Players empty water from a flugelhorn slide by pressing a small lever that lifts a cork off a drain. This is the lever.

- The bend under it has a 12.25 mm mean radius in 11.45 mm tube. The pivot lies 6 mm above its outer curve.
- It turns on a 2.6 mm pin between cheeks 12.6 mm apart.
- The drain points outward, 50° round the bend from the pivot, and ends 2.5 mm above the tube.
- The cork is a disc 6.5 mm across and 3 mm thick, glued in; its free face lies 2.1 mm above the tube when closed.
- Two springs, 4.6 mm inside the coil, sit round the pivot. Their hooks push up under the lever 4 to 5.5 mm from it, on the side away from the drain, closing it with 77 N mm in all.
- The cork must lift at least 3 mm, and opening must start below 8 N.
- Often wet. Two per horn, 800 a year.

The lever follows the bend: a 3 mm round arm curves over it, 7 mm above the tube, from the cork's cup to a touch piece 40° beyond the pivot. The finger's push acts 15.4 mm from the pivot, so opening starts at 77 / 15.4 = 5 N. The touch piece is 8 mm across. After about 18° the tail meets the tube and stops, with the cork lifted about 5 mm.

The hub is 12.2 mm long, which leaves 0.2 mm at each cheek, and 4 mm in diameter to pass inside the springs. Its 2.65 mm hole turns freely on the pin.

The cup is 8.7 mm outside with a 6.6 mm recess for cork and glue. The cork stands 0.9 mm out of it, so only cork touches the drain.

Arm, hub, cup and touch piece are investment-cast in one in CC754S brass, and the hole is reamed.

The model, in CadQuery:

```python
"""Crook key, about the middle of its pivot, 6 mm above the tube: x toward the cup, y away from the tube, z along the pin."""

import cadquery as cq

WALL = 0.5
SLEEVE_D = 12.5
SLEEVE_BORE = SLEEVE_D - 2 * WALL
PLAY = 0.05
GLUE = 0.1
TUBE_D = SLEEVE_BORE - PLAY
EDGE = 0.3
PITCH = 24.5
CROOK_R = PITCH / 2
KEY_H, ARM_H, ARM_D, KEY_HUB_D, KEY_HUB_L, TOUCH = 6, 7, 3, 4, 12.2, (8, 1.6)
KEY_PIN = 2.6
KEY_CUP_D, KEY_CUP_H = 8.7, (3, 6.6)
CORK_D, CORK_T, CORK_H = 6.5, 3, 2.1  # the drain sinks into the cork
CROOK_KEY = (CROOK_R, TUBE_D / 2, 50, 40)  # bend radius, tube radius; angles of cup and touch piece


def turned(place, *points):
    """A round piece at a place, from (diameter, height) points of half its section."""
    piece = (
        cq.Workplane("XZ")
        .polyline([(d / 2, z) for d, z in points])
        .close()
        .revolve(360, (0, 0), (0, 1))
    )
    return cq.Workplane(obj=piece.val().moved(place))


def drum(d, low, high, edge=EDGE):
    """Outline points of a cylinder with both edges broken."""
    return (d - 2 * edge, low), (d, low + edge), (d, high - edge), (d - 2 * edge, high)


def on_key(key, angle, height):
    """A place at an angle round the bend and a height above the tube, with z outward."""
    return (
        cq.Location((0, -key[0] - key[1] - KEY_H, 0))
        * cq.Location((0, 0, 0), (0, 0, 1), -angle)
        * cq.Location((0, key[0] + key[1] + height, 0), (1, 0, 0), -90)
    )


key = CROOK_KEY
bend_r, tube_r, cup, touch = key
bend_y = -bend_r - tube_r - KEY_H

arm = (
    cq.Workplane("YZ", origin=(0, bend_y, 0))
    .moveTo(bend_r + tube_r + ARM_H, 0)
    .circle(ARM_D / 2)
    .revolve(cup + touch, (0, 0), (0, 1))
    .rotate((0, bend_y, 0), (0, bend_y, 1), -cup)
)
hub = cq.Workplane("XY").circle(KEY_HUB_D / 2).extrude(KEY_HUB_L / 2, both=True)
pad = turned(
    on_key(key, -touch, ARM_H),
    (0, -ARM_D / 2),
    *drum(TOUCH[0], -ARM_D / 2, TOUCH[1] - ARM_D / 2),
    (ARM_D + 1, ARM_D / 2 + 0.1),
    (0, ARM_D / 2 + 0.1),
)
top = ARM_H + ARM_D / 2 + 0.1
bowl = turned(
    on_key(key, cup, 0),
    (0, KEY_CUP_H[0]),
    *[(KEY_CUP_D, h) for h in KEY_CUP_H],
    (ARM_D + 1, top),
    (0, top),
)
cork = (
    cq.Workplane(cq.Plane(on_key(key, cup, 0)))
    .circle((CORK_D + GLUE) / 2)
    .extrude(CORK_H + CORK_T)
)

result = (
    arm.union(hub)
    .union(pad)
    .union(bowl)
    .cut(cork)
    .faces(">Z")
    .workplane(origin=(0, 0, 0))
    .cskHole(KEY_PIN + PLAY, KEY_PIN + PLAY + 2 * EDGE, 90)
)
```
